Two long members tie the front and rear axles of a picking robot together, 240 mm apart between centres. Their undersides lie 250 mm above the soil. Positions count backward from the front axle's line:
- cross members meet the inner side at −43, +43 and +690
- deck posts stand on top at −30 and +742
- below: an axle stop at 0, a steering plate 80 long at +170, the rear axle's plate 70 long at +760
- on top: a battery tray 195 long at +405

All of these stay on it for good. The posts bring the deck's weight down next to the axles. Between the axles, the worse-loaded member takes 94 N from the battery; count three times that for ruts. In reverse, the drive adds a bending moment of up to 45 N m at the rear axle's plate, which fades to nothing at the front axle. Keep it light: the robot is overweight. Wet soil, splashes. 100 a year.

Since the posts stand almost over the axles, two loads bend this member. The battery gives 280 x 405 x 355 / 760 = 53,000 N mm, and at the same place the drive adds 45,000 x 405 / 760 = 24,000.

Square steel tube gives flat faces to weld to on all four sides. At 25.4 mm with a 1.2 mm wall the section modulus is about 850 mm³, so the stress is 77,000 / 850 = 91 MPa; S235 has ample margin. One rail weighs about 0.8 kg.

It is 890 mm long, from −90 to +800, which carries it past the rear axle's plate and the front cross member.

There are no holes; every neighbour is welded on. The tube is sawn to length and its open ends are brushed to a 0.25 mm break, then the finished chassis is powder coated against the wet. Powder reaches only a little way into the open ends, so after the oven the inside is sprayed with cavity wax from both of them.

The model, in build123d:

```python
"""Chassis rail, about its own middle line. x runs backward, and the front axle's line is at x = -310."""

import functools
import math
from collections import namedtuple
from build123d import *

DOWN = (0, 0, -1)
LEFT = (0, -1, 0)
PITCH = {2: 0.4, 3: 0.5, 4: 0.7, 5: 0.8, 6: 1, 8: 1.25, 10: 1.5, 12: 1.75, 16: 2}
RAIL = 30
RIM_Z = 745
STOP_RAIL_Z = 500
FENDER_T = 1.9
TUBE = 25.4
TUBE_GAUGE = 1.2
TUBE_R = 2.4
STEEL = 4.76
REAR_FENDER_Z = 450
Wheel = namedtuple("Wheel", "x radius width rim lugs")
FRONT_WHEEL = Wheel(-310, 170, 134, 95, 22)
CHASSIS_X = (-400, 490)
CHASSIS_Y = 120
CHASSIS_Z = 250
POST_X = (-340, 432)
CHASSIS_TOP, SHELF_TOP = CHASSIS_Z + TUBE, REAR_FENDER_Z - FENDER_T
OUTRIGGER_X, OUTRIGGER_Y, BODY_SCREW_Y = (POST_X[0] + TUBE, 500), 255, 232
BEAM = 38.1
ROCK = 4
STRUT_Z = 480
SHELF_SCREW_X = (-190, 296)
CUT = Mode.SUBTRACT
Bore = namedtuple("Bore", "at along d depth tap sink seat ream pitch", defaults=(0, 0, None, False, None))


@functools.cache
def drill_shape(d, depth, tap, sink, seat, pitch):
    core = (d - (pitch or PITCH[d])) / 2 if tap else d / 2
    mouth = [(sink / 2, 0), (d / 2, (sink - d) / 2)] if sink else [(seat[0] / 2, 0), (seat[0] / 2, seat[1]), (d / 2, seat[1])] if seat else [(d / 2, 0)]
    thread = [(d / 2, tap), (core, tap)] if tap else []
    wall = [(0, 0), *mouth, *thread, (core, depth), (0, depth + 0.6 * core)]
    return Solid.revolve(Face(Wire.make_polygon([(r, 0, z) for r, z in wall])), 360, Axis.Z).rotate(Axis.Z, 20)


def drill(holes):
    """Cuts the holes; threads are plain, at their major diameter."""
    if holes:
        add([drill_shape(h.d, h.depth, h.tap, h.sink, h.seat, h.pitch).moved(Plane(h.at, z_dir=h.along).location) for h in holes], mode=CUT)


Cut = namedtuple("Cut", "ends holes")
OPEN_ENDED, END_BREAK = ("End rail", "Bearer", "Side brace", "Camera mast", "Stop rail", "Chassis rail", "Outrigger"), 0.25  # sawn ends that lie open are brushed


def tube_holes(*xs):
    return [Bore((x, 0, TUBE / 2), DOWN, 9.6, TUBE + 2) for x in xs]


def vent(x):
    return [Bore((x, TUBE / 2, 0), LEFT, 4, 4)]


STOP_FOOT_TOP = STOP_RAIL_Z - RAIL / 2 - STEEL
BUMP_Z = FRONT_WHEEL.radius + BEAM / 2 / math.cos(math.radians(ROCK)) + (CHASSIS_Y + TUBE / 2) * math.tan(math.radians(ROCK))
TUBES = {
    "Chassis rail": Cut(CHASSIS_X, []),
    "Cross tube": Cut((TUBE / 2 - CHASSIS_Y, CHASSIS_Y - TUBE / 2), vent(80)),
    "Deck post": Cut((CHASSIS_TOP, RIM_Z - RAIL - STEEL), vent(CHASSIS_TOP + 30) + [Bore((STRUT_Z, TUBE / 2, 0), LEFT, 9.6, TUBE + 2)]),
    "Shelf tube": Cut((POST_X[0] - TUBE / 2, OUTRIGGER_X[1] - TUBE / 2), tube_holes(*SHELF_SCREW_X)),
    "Outrigger": Cut((-OUTRIGGER_Y, OUTRIGGER_Y), tube_holes(-BODY_SCREW_Y, BODY_SCREW_Y)),
    "Stop post": Cut((SHELF_TOP, STOP_FOOT_TOP), vent(SHELF_TOP + 15)),
    "Bump stop": Cut((BUMP_Z, CHASSIS_Z), []),
}
name = "Chassis rail"

x0, x1 = TUBES[name].ends
with BuildPart() as part:
    with BuildSketch(Plane.YZ.offset(x0)):
        RectangleRounded(TUBE, TUBE, TUBE_R)
        RectangleRounded(TUBE - 2 * TUBE_GAUGE, TUBE - 2 * TUBE_GAUGE, TUBE_R - TUBE_GAUGE, mode=CUT)
    extrude(amount=x1 - x0)
    if name in OPEN_ENDED:
        chamfer(part.faces().filter_by(Axis.X).edges(), END_BREAK)
    drill(TUBES[name].holes)

result = part.part
```
